- Encloses three gears on the side of a robot's wrist and keeps their grease in. Datum: the lowest gear's axis and the cheek's face.
- Cheek: flat aluminium, 98 mm wide, from 38 mm below the datum to 136 mm above it. It can be tapped for M4. Round the lowest gear's axis it has a bearing bore, 66 mm across at its mouth.
- Gears: 50 mm across, axes at 0, 46 and 92 mm, standing 1 to 13 mm off the face.
- The middle gear's pressed pin ends 16.8 mm off the face; the cover must stop it from working out.
- Fresh grease goes in at one end of the train and drives the old out at the other, through M6 threads.
- IP67, knocks against work and fixtures.
- 800 per year.

IP67 and grease call for a stiff rim, so the cover is milled from 6061 plate: 96 x 172 mm and 21 mm high, 1 mm inside the cheek's edge. A 5 mm bevel round the top lets it glance off obstacles.

The pocket is 62 x 154 mm with 30 mm corners, 6 mm clear of the gears' sides. It is 17 mm deep, so its floor stands 0.2 mm from the pin's end and holds the pin in. Over it 4 mm of metal remains.

The side walls are 17 mm thick. They take six M4 screws with sunk heads, outside the pocket, and leave a broad land for liquid gasket. At the lower end the land narrows to 6 mm, and only the outer 4 mm of it meet the cheek, as the bearing bore reaches 33 mm from the axis.

Both M6 grease ways enter through these walls at half the pocket's depth: one on the left at 100 mm, the other on the right at 0 mm, so grease passes the whole train. The part is tumbled, then painted with its joint face masked.

The model, in OpenSCAD:

```openscad
// Gear cover.

$fn = 96;
eps = 0.01;

TAP_DRILL = 5;    // M6
CLEARANCE = 4.5;  // M4
COUNTERBORE = 8;  // M4

MODULE = 2;
TRAIN_TEETH = 23;
IDLER_Z = MODULE * TRAIN_TEETH;
UPPER_Z = 2 * IDLER_Z;
CHEEK = 98;
CHEEK_Z = [-38, 136];
CHEEK_END_CORNER = 14;
GEAR_COVER_HEIGHT = 21;
GEAR_COVER_BEVEL = 5;
GEAR_COVER_ROOM = 17;
GEAR_LID_GRIP = 12;
GEAR_LID_SCREWS = [for (x = [-39, 39], z = [-24, IDLER_Z + 20, 122]) [x, z]];
TRAIN_NIPPLE = [1 - CHEEK / 2, UPPER_Z + 8, GEAR_COVER_ROOM / 2];
TRAIN_DRAIN = [CHEEK / 2 - 1, 0, GEAR_COVER_ROOM / 2];  // at the other end of the train

module centred(width, height, radius) {
    offset(r = radius)
        square([width - 2 * radius, height - 2 * radius], center = true);
}

// The outside, bevelled around the top
module blank() {
    r = CHEEK_END_CORNER;
    straight = GEAR_COVER_HEIGHT - GEAR_COVER_BEVEL;
    hull()
        for (x = [1 - CHEEK / 2 + r, CHEEK / 2 - 1 - r],
             y = [CHEEK_Z[0] + 1 + r, CHEEK_Z[1] - 1 - r])
            translate([x, y, 0]) {
                cylinder(r = r, h = straight);
                translate([0, 0, straight])
                    cylinder(r1 = r, r2 = r - GEAR_COVER_BEVEL, h = GEAR_COVER_BEVEL);
            }
}

module pocket() {
    translate([0, IDLER_Z, -1])
        linear_extrude(GEAR_COVER_ROOM + 1)
            centred(62, UPPER_Z + 62, 30);
}

module screw_hole() {
    translate([0, 0, -0.5])
        cylinder(d = CLEARANCE, h = GEAR_COVER_HEIGHT + 0.5);
    translate([0, 0, GEAR_LID_GRIP])
        cylinder(d = COUNTERBORE, h = GEAR_COVER_HEIGHT - GEAR_LID_GRIP + eps);
}

// M6, tapped 8 deep; runs along +z from the face
module grease_way(depth) {
    translate([0, 0, -eps]) {
        cylinder(d = TAP_DRILL, h = depth + eps);
        cylinder(d = 6, h = 8 + eps);
    }
}

difference() {
    blank();
    pocket();
    for (spot = GEAR_LID_SCREWS)
        translate(spot) screw_hole();
    translate(TRAIN_NIPPLE) rotate([0, 90, 0]) grease_way(20);
    translate(TRAIN_DRAIN) rotate([0, -90, 0]) grease_way(20);
}
```
